Design the body that carries a 300 mm propeller's shaft and holds its duct. Six a year, for sea water to 200 m, filled with oil at 0.35 bar over the sea.

Heights count from the mounting plate's front face toward the propeller. The 10 mm plate has a 64.3 mm hole. Behind it sits a hydraulic motor with a 52 mm pilot that reaches to 10.5, held by four M8 on a 100 mm circle. Two more M8 holes on that circle, midway between motor screws, are yours alone.

Two 7205 bearings (52 mm outside) lie from 14 to 44, and a 6006 (55 mm) from 178 to 191. A face seal's 55 mm seat ends at 210. The shaft is 36 mm at its thickest. The duct's hub has a 68 mm bore from 167 to 205 and four M6 screws on an 82 mm circle. The propeller's hub begins at 220. Thrust is about 1 kN, either way.

Nearly every interface is round and on one axis, so this is a turned part. 6061-T6 bar, hard anodised, suits six pieces and the sea.

A 64 mm spigot centres the housing in the plate, and its 52 mm bore takes both the motor's pilot and the thrust bearings. One cut therefore lines up motor and shaft. Thrust toward the plate goes into a circlip at 14, thrust the other way into the shoulder at 44. The nose bearing has 1 mm of room behind it, and its seat is 55 H7, 55.00 to 55.03 mm after anodising, so that the ring can slide and needn't fight the thrust pair. That pair shifts by the 0.15 mm that the circlip at 14 has in its groove. A seat of 54.98 mm, 0.02 mm tight on the ring, would hold the ring meanwhile, and the 6006 would take thrust.

The 116 mm flange has six M8 threads. Four serve the motor, and two hold the housing while the motor is off. A 96 mm collar stops the duct at 167, and the nose ahead of it is 67.95 mm to enter the hub's bore. The body ends at 216, 4 mm short of the propeller.

Between the bearings the bore is 44 mm. The 16 mm wall there leaves depth for two M10 x 1 oil ports with flat seats.

CAD program (FreeCAD, mm):

```python
"""Thruster housing."""

import math

import FreeCAD as App
import Part
from FreeCAD import Vector

Y = Vector(0, 1, 0)
Z = Vector(0, 0, 1)
SIDES = (-1, 1)
NOSE_PLAY = 0.015  # the middle of H7, after anodising: the nose bearing's ring slides
TINY_PORT = 10
PORT_THREAD = {TINY_PORT: (1, 8)}  # DIN 3852: pitch, length of the stud
SPOT_D, SPOT_DEPTH = {TINY_PORT: 17}, 1.2  # the flat that a fitting seals on, where the wall is round
MOTOR_PCD = 100
POD_SPIGOT_D = 64
POD_SPIGOT_L = 9
POD_FLANGE_D, POD_FLANGE_T, POD_D, POD_NOSE_D, POD_L, POD_BORE = 116, 16, 76, 68, 216, 44
HUB_D = 96
HUB_Z = 167
HUB_PCD = 82
HUB_FLANGE_T = 12
THRUST_BEARING, THRUST_Z = (25, 52, 15), 14  # 7205
NOSE_BEARING, NOSE_BEARING_Z = (30, 55, 13), 178  # 6006
FACE_SEAL_Z = 202
FACE_SEAT_T = 8
BORE_CLIP_RISE, BORE_CLIP_W = 3, 2.15  # DIN 472: groove's width
POD_PORTS_Z = (60, 115)
THRUST_END = THRUST_Z + 2 * THRUST_BEARING[2]


def rod(at, along, d, length):
    return Part.makeCylinder(d / 2, length, at, along)


def turn(points):
    """Revolves a closed outline in the XZ plane about z."""
    return Part.Face(Part.makePolygon(points + points[:1])).revolve(Vector(0, 0, 0), Z, 360)


def drilled(at, along, d, depth):
    """The room of a through hole."""
    return rod(at - along * 0.5, along, d, depth + 1)


def tapped(at, along, d, depth, pitch):
    """The room of a blind thread, which ends in its drill's point."""
    r, tip, deep = d / 2, (d - pitch) / 2, depth + 2 * pitch
    rows = [(0, -0.5), (r, -0.5), (r, depth), (tip, depth), (tip, deep), (0, deep + 0.6 * tip)]
    room = turn([Vector(x, 0, z) for x, z in rows])
    return room.transformed(App.Placement(at, App.Rotation(Z, along)).toMatrix())


def port_thread(at, along, d):
    """The blind thread that takes a fitting's stud."""
    pitch, stud = PORT_THREAD[d]
    return tapped(at, along, d, stud + 1.5 * pitch + 0.25, pitch)


def round_port(at, out, wall, d=TINY_PORT):
    """A port in a round wall: spot face, thread, and the drilling behind it."""
    seat, left = at - out * SPOT_DEPTH, wall - SPOT_DEPTH + 1
    face = rod(at + out, -out, SPOT_D[d], SPOT_DEPTH + 1)
    return [face, port_thread(seat, -out, d), drilled(seat, -out, 4, left)]


def polar(r, degrees, z=0):
    return Vector(r * math.cos(math.radians(degrees)), r * math.sin(math.radians(degrees)), z)


def circle_of(d, count, z=0, first=0):
    return [polar(d / 2, first + 360 * k / count, z) for k in range(count)]


def half_section(rows):
    """Points of a turned outline whose rows are (diameter, z) or (diameter, z, chamfer)."""
    corners, points = [Vector(row[0] / 2, 0, row[1]) for row in rows], []
    for k, row in enumerate(rows):
        near = (corners[k - 1], corners[(k + 1) % len(rows)])
        points += [corners[k] + (other - corners[k]).normalize() * row[2] for other in near] if len(row) > 2 else [corners[k]]
    return points


def groove(d, floor, z, width):
    """Rows of a groove in a turned outline, from z on; a negative width runs the other way."""
    return [(d, z), (floor, z), (floor, z + width), (d, z + width)]


MOTOR_BOLTS, POD_BOLTS = circle_of(MOTOR_PCD, 4, 0, 45), circle_of(MOTOR_PCD, 2, 0, 90)  # the pod's own two hold it while its motor is off
NOSE_SEAT = NOSE_BEARING[1] + NOSE_PLAY
THRUSTER_HOUSING = [(THRUST_BEARING[1], -POD_SPIGOT_L, 1), (POD_SPIGOT_D, -POD_SPIGOT_L, 1), (POD_SPIGOT_D, 0),
                    (POD_FLANGE_D, 0, 1), (POD_FLANGE_D, POD_FLANGE_T), (POD_D, POD_FLANGE_T), (POD_D, HUB_Z - HUB_FLANGE_T),
                    (HUB_D, HUB_Z - HUB_FLANGE_T), (HUB_D, HUB_Z, 1), (POD_NOSE_D - 0.05, HUB_Z), (POD_NOSE_D - 0.05, POD_L, 1), (NOSE_SEAT, POD_L, 1),
                    *groove(NOSE_SEAT, NOSE_BEARING[1] + BORE_CLIP_RISE, FACE_SEAL_Z + FACE_SEAT_T, BORE_CLIP_W)[::-1],
                    (NOSE_SEAT, NOSE_BEARING_Z - 1), (POD_BORE, NOSE_BEARING_Z - 1), (POD_BORE, THRUST_END), (THRUST_BEARING[1], THRUST_END),
                    *groove(THRUST_BEARING[1], THRUST_BEARING[1] + BORE_CLIP_RISE, THRUST_Z, -BORE_CLIP_W)]
POD_PORTS = [round_port(Vector(0, side * POD_D / 2, z), Y * side, (POD_D - POD_BORE) / 2) for side, z in zip(SIDES, POD_PORTS_Z)]
THRUSTER_HOUSING_HOLES = [*[drilled(p, Z, 8, POD_FLANGE_T) for p in MOTOR_BOLTS + POD_BOLTS],
                          *[drilled(p, -Z, 6, HUB_FLANGE_T) for p in circle_of(HUB_PCD, 4, HUB_Z, 45)]]
holes = sum(POD_PORTS, THRUSTER_HOUSING_HOLES)

piece = turn(half_section(THRUSTER_HOUSING))
result = piece.cut(holes)
Part.show(result)
```
